Inside a toy puppy's head one part has to bring the lamps' light to the eyes, carry the main board and hold the microphone. Datum: the head's centre, -y forward, z up.

The board is 1 mm thick, 37.4 wide, with its front face at y = -6.5. It has screw holes at (±15.8, -6.6) in x and z, and 2.2 mm notches at its edges at (±18.7, 4.9). Four 3 mm lamps stand forward from it at x = ±14, z = 1.3 and 8.5, two to an eye. Each must light its own half of the eye, and some light must reach two windows on the centre line.

The front shell's inside is round, radius 24.5 mm, rising to z = 28. It has two 4 mm bosses, ending at y = -7.5, in line with the board's screws. The microphone's rubber sleeve is 7.6 mm across and 2.9 long, at z = -12.2, with its front at y = -13.8; sound comes from ahead. Indoor use, 200,000 a year.

A plate 1.2 mm thick joins everything, so light guides and microphone go in as one unit, and the board follows under the same two screws. It is opaque ABS, injection moulded, and parts at the back of the plate.

From it two oval cups run forward, about 11 mm wide and 14.5 high inside, and end 0.4 mm short of the shell. A wall across each, about 1 mm thick at its front edge and 1.2 at the plate, keeps the upper lamp's light from the lower's. Toward the centre line the cups are cut open ahead of y = -13, which feeds the two windows.

The board rests on posts at both screws and on three more between, so it doesn't bow when a plug is pushed in. Two 2 mm pegs locate it by its notches. The screws pass board and frame into the shell's bosses, which sit in sockets under seats 1 mm thick.

The microphone's pocket is 7.3 mm across, to grip the 7.6 mm sleeve, with a 5.8 mm sound hole in its floor.

CAD program (CadQuery, mm):

```python
"""Inner frame. Two light cups, each parted into an upper and a lower chamber, on a plate that carries the main board and the microphone."""

import math
import cadquery as cq

DRAFT, LEAD_IN = 0.5, 0.3
BOARD = 1.0
CLEAR_D = 2.3
BOSS_D = 4.0
WELL_OUT = 6.3
SEAT = 1.0
HEAD_WALL, SKULL_R, CROWN, JOWL, JOWL_FULL = 2, 26.5, 30, 21.5, 2.7
EYE_Z = 4.9
FRAME_Y, FRAME_T, MAIN_BOARD_Y = -9.2, 1.2, -6.5
FRAME_SCREWS, FRAME_RESTS = [(-15.8, -6.6), (15.8, -6.6)], [(-3, 10.4), (3, 10.4), (0, -5)]
CUP_X, CUP_W, CUP_H, CUP_L, CUP_WALL, SPILL_X, SPILL_Y = 14, 11.6, 15, 16, 1.2, 9.8, -13
CUPS = [(CUP_X, EYE_Z), (-CUP_X, EYE_Z)]
LEDS = [(x, EYE_Z + z) for x in (-CUP_X, CUP_X) for z in (-3.6, 3.6)]
MAIN_BOARD_W = 37.4
FRAME_PEGS, FRAME_PEG_D = [(side * MAIN_BOARD_W / 2, EYE_Z) for side in (1, -1)], 2
MIC_Z = -12.2
MIC_FLOOR_Y = -13.8
SLEEVE_D = 7.6
MIC_PORT_D = 4.8
Y = cq.Vector(0, 1, 0)


def sin(angle):
    return math.sin(math.radians(angle))


def cos(angle):
    return math.cos(math.radians(angle))


def across(y):
    """The plane square to the spine at y, with x to the left and its second axis up; it faces forward."""
    return cq.Workplane("XZ", origin=(0, y, 0))


def post(at, way, d, length, draft=DRAFT):
    """A round boss or core pin, d across at its free end, that thickens along way."""
    return cq.Solid.makeCone(d / 2, d / 2 + length * math.tan(math.radians(draft)), length, cq.Vector(at), way)


def rod(at, way, d, length):
    return cq.Solid.makeCylinder(d / 2, length, cq.Vector(at), way)


def spigot(at, way, d, length, lead=LEAD_IN):
    """A post whose free end is chamfered."""
    tip = cq.Solid.makeCone(d / 2 - lead, d / 2, lead, cq.Vector(at), way)
    return cq.Workplane(obj=tip).union(post(cq.Vector(at) + way * lead, way, d, length - lead))


def mouth(at, way, d, lead=LEAD_IN):
    """The lead-in of a hole of d that runs along way."""
    return cq.Solid.makeCone(d / 2 + lead + 0.1, d / 2 - 0.1, lead + 0.2, cq.Vector(at) - way * 0.1, way)


def rib(at, way, length, depth, t, draft=DRAFT):
    """A rib or pad, length (in x) by t at its free face, that thickens along way."""
    more = depth * math.tan(math.radians(draft))
    root = cq.Plane(cq.Vector(at) + way * depth, (1, 0, 0), way * -1)
    return cq.Workplane(root).rect(length + 2 * more, t + 2 * more).extrude(depth, taper=draft)


def on_unit(angle, n):
    size = (abs(cos(angle)) ** n + abs(sin(angle)) ** n) ** (1 / n)
    return cos(angle) / size, sin(angle) / size


def skull(grow=0.0):
    """The front half of the head, grown by so much."""
    units = [on_unit(a, 2 if a > 0 else JOWL_FULL) for a in range(-90, 91, 15)]
    points = [((SKULL_R + grow) * c, ((CROWN if s > 0 else JOWL) + grow) * s) for c, s in units]
    return (
        cq.Workplane("XZ")
        .spline(points, tangents=[(1, 0), (-1, 0)], scale=False)
        .close()
        .revolve(180, (0, 0, 0), (0, -1, 0))
    )


def cups(grow, taper):
    return (
        across(FRAME_Y)
        .pushPoints(CUPS)
        .slot2D(CUP_H + 2 * grow, CUP_W + 2 * grow, 90)
        .extrude(CUP_L, taper=taper)
    )


back = FRAME_Y + FRAME_T
frame = cups(CUP_WALL, 0.7).cut(cups(-0.25, -0.7))
for x, z in CUPS:
    frame = frame.union(rib((x, FRAME_Y - CUP_L, z), Y, CUP_W + 0.6, CUP_L, 0.9))
frame = frame.intersect(skull(-HEAD_WALL - 0.4))
# the cups are open toward the bridge, so that their lamps light its two windows
frame = frame.cut(rib((0, SPILL_Y, EYE_Z), -Y, 2 * SPILL_X, CUP_L, 2 * CUP_H, 1))
frame = frame.union(post((0, MIC_FLOOR_Y - FRAME_T, MIC_Z), Y, SLEEVE_D + 1.8, FRAME_Y - MIC_FLOOR_Y + FRAME_T, 1))

plate = (
    across(back)
    .pushPoints(CUPS)
    .slot2D(CUP_H + 2 * CUP_WALL + 0.3, CUP_W + 2 * CUP_WALL + 0.3, 90)
    .extrude(FRAME_T)
    .union(across(back).center(0, EYE_Z).rect(2 * CUP_X, CUP_H).extrude(FRAME_T))
    .union(
        across(back)
        .pushPoints([(x, z + 1.5) for x, z in FRAME_SCREWS])
        .slot2D(3 + WELL_OUT + 0.3, WELL_OUT + 0.3, 90)
        .extrude(FRAME_T)
    )
    .union(
        across(back)
        .center(0, (MIC_Z + EYE_Z) / 2)
        .slot2D(EYE_Z - MIC_Z + SLEEVE_D + 2.2, SLEEVE_D + 2.2, 90)
        .extrude(FRAME_T)
    )
)
frame = frame.union(plate)

for x, z in FRAME_SCREWS:
    frame = frame.union(post((x, MAIN_BOARD_Y, z), -Y, WELL_OUT, 2))
for x, z in FRAME_RESTS:
    frame = frame.union(post((x, MAIN_BOARD_Y, z), -Y, 2, 2))
for x, z in FRAME_PEGS:
    frame = frame.union(spigot((x, MAIN_BOARD_Y + BOARD + 2 * LEAD_IN, z), -Y, FRAME_PEG_D, 3.6))
for x, z in FRAME_SCREWS:
    frame = frame.cut(rod((x, MAIN_BOARD_Y, z), -Y, CLEAR_D, SEAT))
    frame = frame.cut(post((x, MAIN_BOARD_Y - SEAT, z), -Y, BOSS_D + 0.2, 2))
for x, z in LEDS:
    frame = frame.cut(rod((x, back, z), -Y, 3.6, FRAME_T))
frame = (
    frame.cut(post((0, MIC_FLOOR_Y, MIC_Z), Y, SLEEVE_D - 0.3, 6))
    .cut(rod((0, MIC_FLOOR_Y, MIC_Z), -Y, MIC_PORT_D + 1, FRAME_T))
    .cut(mouth((0, back, MIC_Z), -Y, SLEEVE_D - 0.2))
)

result = frame
```
